This conductor links the left pole of an overload relay to the contactor it plugs into. It carries 63 A continuously, and 5 kA until a fuse clears.

Datum: the centre of a 3 mm rivet, on the left face of the pole's copper strap. The strap stands upright, 2.5 mm thick and 9 mm high, and ends 4.5 mm behind the rivet.

The contactor's terminal takes a flat blade 13 mm wide and 2.5 mm thick. Its middle lies 13.9 mm to the left, its lower face 19.7 mm up and its tip 24.7 mm back. The last 12.5 mm must be free.

An insulating wall 7.6 mm in front of the rivet may be touched. Other walls stand 23 mm to the left, 4.5 mm to the right, 5.9 mm below and 22.8 mm above. From 3.8 mm in front of the rivet the floor rises toward the back, by 4.5 mm over 16 mm. A lip along the foot of the front wall is 2.8 mm deep and reaches up to 4.75 mm below the rivet. A 1.2 mm rib, 14.8 mm to the left, comes forward to 5.05 mm in front of the rivet and reaches 15.7 mm above it. We need 100,000 a year.

The blade must move the current 13.9 mm sideways and 19.7 mm up, and turn it from an upright strap to a level terminal. One piece of 2.5 mm copper does this with two right-angle folds: a tab beside the strap, an upright run along the front wall, and the blade folded back from its top.

The tab is 9 mm high, so its 22.5 mm² carries 2.8 A/mm². The blade's 32.5 mm² carries 1.9 A/mm². The run slants outward between them.

Both folds have a 2.5 mm inside radius, one thickness, which soft copper takes without cracking. A small relief separates the tab's fold from the run above it. The rivet hole is 3.1 mm, and the blade's tip corners have a 4 mm radius to lead into the terminal. The tab's back corners have a 4.4 mm radius, which clears the rising floor by 0.1 mm. It is stamped in a progressive tool and tinned for the clamped contact.

CAD program (CadQuery, mm):

```python
"""Left blade. x runs to the right, y to the back and z up; the brief's datum lies at (3.2, 37.8, 47.3)."""

import cadquery as cq

PITCH = 17.8
LINE_X = (3.2, 5.7)
BLADE_PITCH, BLADE_W, BLADE_T, BLADE_R = 28.5, 13, 2.5, 2.5
BLADE_Z, BLADE_TIP, BLADE_LEAD, RUN_Y = 67, 62.5, 4, 30.2
TAB_Y, TAB_Z, TAB_R = (33.3, 42.3), (42.8, 51.8), 4.4  # where a blade is riveted to its line strap
BLADE_RIVET, BLADE_HOLE = (sum(TAB_Y) / 2, sum(TAB_Z) / 2), 3.1  # as (y, z)


def tab_x(side):
    """The middle of a blade's tab, which lies on that side of its line strap."""
    return sum(LINE_X) / 2 + side * BLADE_T


def blade_run(side):
    """The upright part of an outer blade as (x, z), from the tab's bend round to the tab's bend."""
    middle, start = side * (BLADE_PITCH - PITCH), tab_x(side) + side * (BLADE_R + BLADE_T / 2)
    outer, inner, top = middle + side * BLADE_W / 2, middle - side * BLADE_W / 2, BLADE_Z - BLADE_R
    relief, heel = start + 0.5 * side, start + 8.5 * side
    knee = [(outer, 55)] if side < 0 else [(heel, 57), (outer, 61)]
    return [(start, TAB_Z[0]), (heel, TAB_Z[0]), *knee, (outer, top), (inner, top), (inner, 59),
            (relief, 54.5), (relief, TAB_Z[1]), (start, TAB_Z[1])]


side = -1

x, y, z = tab_x(side), RUN_Y + BLADE_T / 2, BLADE_Z + BLADE_T / 2
back, front = RUN_Y, RUN_Y + BLADE_T
bend = BLADE_R + BLADE_T  # outer radius of the bends

run = cq.Workplane("XZ", origin=(0, back, 0)).polyline(blade_run(side)).close().extrude(-BLADE_T)

# The tab, bent back from the upright part
near, far = x + side * BLADE_T / 2, x - side * BLADE_T / 2
start = far + side * bend
tab = (
    cq.Workplane("XY", origin=(0, 0, TAB_Z[0]))
    .moveTo(far, TAB_Y[1])
    .lineTo(far, back + bend)
    .tangentArcPoint((start, back), relative=False)
    .lineTo(x + 5 * side, back)
    .lineTo(x + 5 * side, front)
    .lineTo(start, front)
    .tangentArcPoint((near, back + bend), relative=False)
    .lineTo(near, TAB_Y[1])
    .close()
    .extrude(TAB_Z[1] - TAB_Z[0])
    .faces(">Y").edges("|X").fillet(TAB_R)
)
rivet_hole = (
    cq.Workplane("YZ", origin=(x - BLADE_T / 2, 0, 0))
    .center(*BLADE_RIVET)
    .circle(BLADE_HOLE / 2)
    .extrude(BLADE_T)
)
tab = tab.cut(rivet_hole)

# The blade itself, bent over at the top
top = BLADE_Z + BLADE_T
blade = (
    cq.Workplane("YZ", origin=(side * (BLADE_PITCH - PITCH), 0, 0))
    .moveTo(back, z - 5)
    .lineTo(back, top - bend)
    .tangentArcPoint((back + bend, top), relative=False)
    .lineTo(BLADE_TIP, top)
    .lineTo(BLADE_TIP, BLADE_Z)
    .lineTo(back + bend, BLADE_Z)
    .tangentArcPoint((front, top - bend), relative=False)
    .lineTo(front, z - 5)
    .close()
    .extrude(BLADE_W / 2, both=True)
    .faces(">Y").edges("|Z").fillet(BLADE_LEAD)
)

result = run.union(tab).union(blade)
```
